This board closes the front of the wooden base of a 12.7 kg desk machine. It is seen at eye level in a cabinet.

Measure x from the middle, y inward from the outer face, z up from the desk.
- Below: a moulding with its flat top at z = 17, with 5.5 mm holes at x = ±80, y = 10.
- At each end: a corner post, x 123 to 135, y 0 to 12. Behind it a side board, x 115 to 135, begins at y = 12.
- Above: the metal case comes down to z = 63.6. Inside it, an aluminium frame at each side stands on the base at z = 63.2, x 114.4 to 130.2, from y = 8 back.
- Inside: the keyboard's parts come forward to y = 26.5.
- Load: someone lifts the machine by the front moulding, so half the weight, 62 N, hangs on this board.
- Dry rooms. 120 a year.

The board must fill the front, join five neighbours and look like furniture. I use mahogany, sawn with the grain along its length and varnished.

It is 20 mm thick, which leaves 6.5 mm to the keyboard's parts, and rises from z = 17 to 63.2, level with the feet of the frames and just short of the case. Each end has an 8 x 8 mm rebate at the back. The outer 12 mm then runs on to the post and covers 8 mm of the side board's end, while the step gives a second glue face against the side board's inner side. The rebates run out at top and bottom, so they are plain saw or router cuts.

The glue face on the moulding is about 4,800 mm2, and lifting presses it together, with only 0.013 MPa. The load then passes to the side boards through the glue at the ends, 16 x 46.2 mm at each, about 1,480 mm2 in all. There 62 N gives 0.04 MPa in shear, which is little even for end grain. Two 2.8 mm pilot holes, 19 mm deep and drilled in a jig, take 4 mm wood screws through the moulding. They hold the joint while the glue sets.

The part in CadQuery (millimetres):

```python
"""Front board."""

import cadquery as cq

POINT = 0.3
WIDTH = 270
POST = 12
BOARD = 20
BASE_TOP = 17
FRONT_H = 63.2
BOLT_AT = 80

END_BOARD_HOLES = [(x, BOARD / 2, BASE_TOP) for x in (-BOLT_AT, BOLT_AT)]
HOLE_D = 2.8
HOLE_DEPTH = 19
top = FRONT_H

result = (
    cq.Workplane("XY", origin=(0, 0, BASE_TOP))
    .box(WIDTH - 2 * POST, POST, top - BASE_TOP, centered=(True, False, False))
)

# rebates for the side boards
result = result.union(
    cq.Workplane("XY", origin=(0, POST, BASE_TOP))
    .box(WIDTH - 2 * BOARD, BOARD - POST, top - BASE_TOP, centered=(True, False, False))
)

drill = (
    cq.Workplane("XZ")
    .polyline([
        (0, 0),
        (HOLE_D / 2, 0),
        (HOLE_D / 2, HOLE_DEPTH),
        (0, HOLE_DEPTH + POINT * HOLE_D),
    ])
    .close()
    .revolve(360, (0, 0, 0), (0, 1, 0))
)
for at in END_BOARD_HOLES:
    result = result.cut(drill.translate(at))
```
